- Joins one end of a landing leg to the side beam of a spraying drone.
- Leg: round tube, 27 mm outside, standing 45 mm deep in this part.
- Beam: a flat face. The leg's axis leans 10° to it and meets its plane 84 mm from the part's mouth. The beam's lower edge lies about 3 mm above that point.
- The face has four M5 threads, 6 mm deep, 22 and 40 mm above the meeting point and 9 mm to each side.
- Above the beam's lower edge, stay within 16 mm of the centre line; another beam stands there.
- Hard landing: 70 N m bending the leg outward and 46 N m fore and aft, at the beam's lower edge.
- The leg must come out for replacement.
- Outdoors, with farm chemicals. 1,600 a year.

A round clamp has to turn into a flat tongue at 10°, inside a narrow gap. That shape suits an investment casting in A356, treated to T6; only bore, slit, holes and the seats of two screw heads are machined.

The tongue is 30 mm wide, which leaves 1 mm to each limit, and 14 mm thick. At the beam's edge the outward moment gives 70,000 / (30 × 14² / 6) = 71 MPa. The fore-and-aft moment adds 46,000 / (14 × 30² / 6) = 22 MPa. Radii of 8 mm lead the round body into the tongue on the side toward the beam. At the flanks, 60 mm from the mouth, the model still has square steps with sharp inner corners, where a loaded casting starts to crack; they must be blended with a radius of 2 mm before it is made. The upper screws pull with about 750 N each, which M5 in 6 mm of aluminium can hold.

The bore is 27.15 mm and 45 mm deep, with a lead-in, and its blind end sets the leg's depth. A 2 mm sawn slit and two M4 screws through ears close it on the tube, so the socket comes off a bent leg and serves again on a new one. The screws' 7 mm heads reach 3.5 mm inward, but the cast ear is flat for only 1.5 mm that way; on the bare casting each head rides 0.5 mm up the fillet at the ear's root. So each has a spot face of 8 mm, sunk 0.1 mm below the ear's flat, on which the whole head bears.

The model, in build123d:

```python
"""Leg socket. The origin is on the leg's axis at the socket's mouth; z points up the leg, x toward the beam."""

import math
from collections import namedtuple
from functools import cache
from build123d import *

CUT, KEEP = Mode.SUBTRACT, Mode.INTERSECT
UP = (0, 0, 1)
EAST = (1, 0, 0)
NORTH = (0, 1, 0)
SOUTH = (0, -1, 0)
SIDES = (1, -1)
PITCH = {2.5: 0.45, 3: 0.5, 4: 0.7, 5: 0.8, 6: 1, 10: 1}  # M10 is a fine thread
LEAD_IN = 0.4  # at the mouth of a reamed hole
Bore = namedtuple("Bore", "at way d depth kind blind", defaults=("drill", False))  # kind: drill, tap or ream


def sin(a):
    return math.sin(math.radians(a))


def tan(a):
    return math.tan(math.radians(a))


def at(point, way=UP, x=None):
    """A place whose z points along way."""
    return Location(Plane(origin=point, z_dir=way, x_dir=x))


def spot(place, *point):
    return (place * Pos(*point)).position


def heading(place, *way):
    return (spot(place, *way) - place.position).normalized()


def outline(points):
    """A flat face through (x, y) or (x, y, corner radius)."""
    corners = []
    for a, p, b in zip(points[-1:] + points[:-1], points, points[1:] + points[:1]):
        here = Vector(*p[:2])
        back, on = (Vector(*a[:2]) - here).normalized(), (Vector(*b[:2]) - here).normalized()
        if len(p) < 3 or not p[2]:
            corners.append((here, None, here))
            continue
        half = back.get_angle(on) / 2
        run = p[2] / tan(half)
        corners.append((here + back * run, here + (back + on).normalized() * (p[2] / sin(half) - p[2]), here + on * run))
    edges = []
    for (start, middle, end), after in zip(corners, corners[1:] + corners[:1]):
        if middle is not None:
            edges.append(Edge.make_three_point_arc(start, middle, end))
        if (after[0] - end).length > 1e-6:
            edges.append(Edge.make_line(end, after[0]))
    return Face(Wire(edges))


def inset(points, t):
    """The same outline, t further in."""
    turn = math.copysign(1, sum(a[0] * b[1] - a[1] * b[0] for a, b in zip(points, points[1:] + points[:1])))
    out = []
    for a, p, b in zip(points[-1:] + points[:-1], points, points[1:] + points[:1]):
        u, v = Vector(p[0] - a[0], p[1] - a[1]).normalized(), Vector(b[0] - p[0], b[1] - p[1]).normalized()
        move = Vector(-u.Y - v.Y, u.X + v.X) * (turn * t / (1 + u.dot(v)))
        radius = [max(p[2] - t * math.copysign(1, u.cross(v).Z * turn), 0.5)] if len(p) > 2 and p[2] else []
        out.append((p[0] + move.X, p[1] + move.Y, *radius))
    return out


def box(x0, x1, y0, y1, r=0):
    return [(x0, y0, r), (x1, y0, r), (x1, y1, r), (x0, y1, r)]


SKETCH_PLANES = {"X": (Plane.YZ, 1), "Y": (Plane.XZ, -1), "Z": (Plane.XY, 1)}


def sketch(axis, points, level):
    """An outline square to an axis: (y, z) across X, (x, z) across Y, (x, y) across Z."""
    plane, way = SKETCH_PLANES[axis]
    return plane.offset(level * way) * outline(points)


def pad(axis, points, start, end, mode=Mode.ADD, draft=0):
    """Extrudes an outline along an axis; with draft it narrows toward the end."""
    if draft:
        wires = [sketch(axis, p, level).outer_wire() for p, level in ((points, start), (inset(points, abs(end - start) * tan(draft)), end))]
        return add(Solid.make_loft(wires, ruled=True), mode=mode)
    way = Vector(*(math.copysign(1, end - start) * (k == axis) for k in "XYZ"))
    return extrude(sketch(axis, points, start), abs(end - start), dir=way, mode=mode)


def turned(profile, mode=Mode.ADD, place=Location()):
    """Revolves (r, z) or (r, z, corner radius) about z."""
    return add(place * Solid.revolve(sketch("Y", profile, 0), 360, Axis.Z), mode=mode)


def rod(point, way, d, length, mode=Mode.ADD):
    return add(Solid.make_cylinder(d / 2, length, Plane(origin=point, z_dir=way)), mode=mode)


def drill(bores):
    """Cuts holes; under a blind thread the tap drill runs three pitches on."""
    for b in bores:
        rod(b.at, b.way, b.d, b.depth, CUT)
        if b.kind == "tap" and b.blind:
            rod(b.at, b.way, b.d - PITCH[b.d], b.depth + 3 * PITCH[b.d], CUT)
        if b.kind == "ream":
            turned([(0, 0), (b.d / 2 + LEAD_IN, 0), (0, b.d / 2 + LEAD_IN)], CUT, at(b.at, b.way))


LEG_D = 27
LEG_ENGAGED = 45
SOCKET_D, SOCKET_L, SOCKET_LEAN = 35, 52, 10
SOCKET_CROSSES = 84  # along the leg from the socket's mouth to the plane of the beam's inner face
SOCKET_FLANGE_T, SOCKET_FLANGE_W, SOCKET_FLANGE_L, SOCKET_SCREWS = 14, 30, 50, [(s, y) for s in (22, 40) for y in (-9, 9)]
SOCKET_FLANGE = Pos(0, 0, SOCKET_CROSSES) * Rot(0, SOCKET_LEAN, 0)  # its yz plane lies on the beam
SLIT_W, SLIT_SAW_D = 2, 63  # a pinch clamp's slit runs out in the arc of the saw


def saw_cut(path, way):
    """What the slitting saw takes when its centre goes along the path."""
    start, end = map(Vector, path)
    with BuildSketch(Plane((start + end) / 2, x_dir=end - start, z_dir=way), mode=Mode.PRIVATE) as slot:
        SlotCenterToCenter((end - start).length, SLIT_SAW_D)
    return Solid.extrude(slot.sketch.faces()[0].moved(Pos(Vector(way) * -SLIT_W / 2)), Vector(way) * SLIT_W)


SOCKET_EAR = [(22, z) for z in (10, 28)]
SOCKET_SPOT_FACES = [Bore((x, 10, z), SOUTH, 8, 2.1) for x, z in SOCKET_EAR]  # 0.1 into the ear's flat; they clear the fillet at its root for the screws' heads
SOCKET_BORES = [b for x, z in SOCKET_EAR for b in (Bore((x, 8, z), SOUTH, 4.5, 7), Bore((x, -8, z), NORTH, 4, 7, "tap"))]
SOCKET_FLANGE_BORES = [Bore(tuple(spot(SOCKET_FLANGE, -SOCKET_FLANGE_T, y, s)), tuple(heading(SOCKET_FLANGE, *EAST)), 5.5, SOCKET_FLANGE_T) for s, y in SOCKET_SCREWS]
SOCKET_SEAT_D = LEG_D + 0.15
SOCKET_SLIT = [(37, 0, -35), (37, 0, 14)]


def leg_socket(bore=SOCKET_SEAT_D, holes=True):
    on_flange = lambda x, s, r=0: (spot(SOCKET_FLANGE, x, 0, s).X, spot(SOCKET_FLANGE, x, 0, s).Z, r)
    half = SOCKET_D / 2
    with BuildPart() as socket:
        pad("Z", [(-half, -half, half - 0.5), (8, -half, 14), (19, -8, 4), (27, -8, 2), (27, 8, 2), (19, 8, 4), (8, half, 14), (-half, half, half - 0.5)], 0, 150)
        pad("Z", box(-half, 0, -SOCKET_FLANGE_W / 2, SOCKET_FLANGE_W / 2), SOCKET_L + 8, 150)
        pad("Y", [(-20, 0), (28, 0), (28, 36), (16, SOCKET_L, 3), (4, SOCKET_L + 4, 8), on_flange(0, -12, 8), on_flange(0, SOCKET_FLANGE_L, 2), on_flange(-SOCKET_FLANGE_T, SOCKET_FLANGE_L, 2), on_flange(-SOCKET_FLANGE_T, 0, 20), (-20, SOCKET_L - 4)], -30, 30, KEEP)
        for s in SIDES:
            pad("Y", box(-30, 30, SOCKET_L + 8, 150), s * SOCKET_FLANGE_W / 2, s * 30, CUT)
        turned([(0, 0), (SOCKET_SEAT_D / 2 + LEAD_IN, 0), (bore / 2, LEAD_IN + (SOCKET_SEAT_D - bore) / 2), (bore / 2, LEG_ENGAGED), (0, LEG_ENGAGED)], CUT)
        if holes:
            add(saw_cut(SOCKET_SLIT, NORTH), mode=CUT)
            drill(SOCKET_SPOT_FACES + SOCKET_BORES + SOCKET_FLANGE_BORES)
    return socket.part


@cache
def make_leg_socket():
    return leg_socket()


result = make_leg_socket()
```
